Two of these sit end to end on a servo motor's shaft and carry its magnets; 12,000 are needed a year.
- Shaft seat: 50.06 mm diameter, 100 mm long for the pair, without a key.
- Magnets: eight to a core, 50 long, 30 wide, flat underneath, 5.5 thick at the crown, glued on.
- Over the magnets comes a 0.5 mm band; its outside must be 96 mm across.
- The two cores are set 7.5° apart in a fixture.
- Torque: 71.1 N m at peak, shared by the pair. Speed up to 3000 rpm.
- The core also closes the magnets' flux path.

The band and magnets leave 96/2 - 0.5 - 5.5 = 42 mm from the axis to the magnet's underside, so the core is an octagon 84 mm across flats. Its corners are turned to 90 mm, which leaves flats 32.3 mm wide for magnets of 30. The flats set both the angle and the glue area.

Solid C45 carries the flux and the fit. The bore is 50 mm on a 50.06 shaft. That grip gives about 80 MPa, and at a friction of 0.12 it holds roughly 1,900 N m, against 36 a core. No keyway is needed, so any stagger can be set in the fixture.

I turn and bore it from hollow bar and then mill the eight flats. Making two short cores, each one magnet long, keeps the parts identical; the stagger comes only from how they are fitted.

CAD program (CadQuery, mm):

```python
"""Rotor core. Eight flats place the magnets."""

import math

import cadquery as cq

STACK_L = 100
POLES = 8
CORE_D = 90
CORE_FLATS = 84
CORE_BORE = 50
CORE_EDGE = 0.8
CORE_L = STACK_L / 2


flats = (
    cq.Workplane("XY")
    .polygon(POLES, CORE_FLATS / math.cos(math.pi / POLES))
    .extrude(CORE_L)
    .rotate((0, 0, 0), (0, 0, 1), 180 / POLES)
)

core = (
    cq.Workplane("XY")
    .circle(CORE_D / 2)
    .circle(CORE_BORE / 2)
    .extrude(CORE_L)
    .edges("%CIRCLE")
    .chamfer(CORE_EDGE)
    .intersect(flats)
)

result = core
```
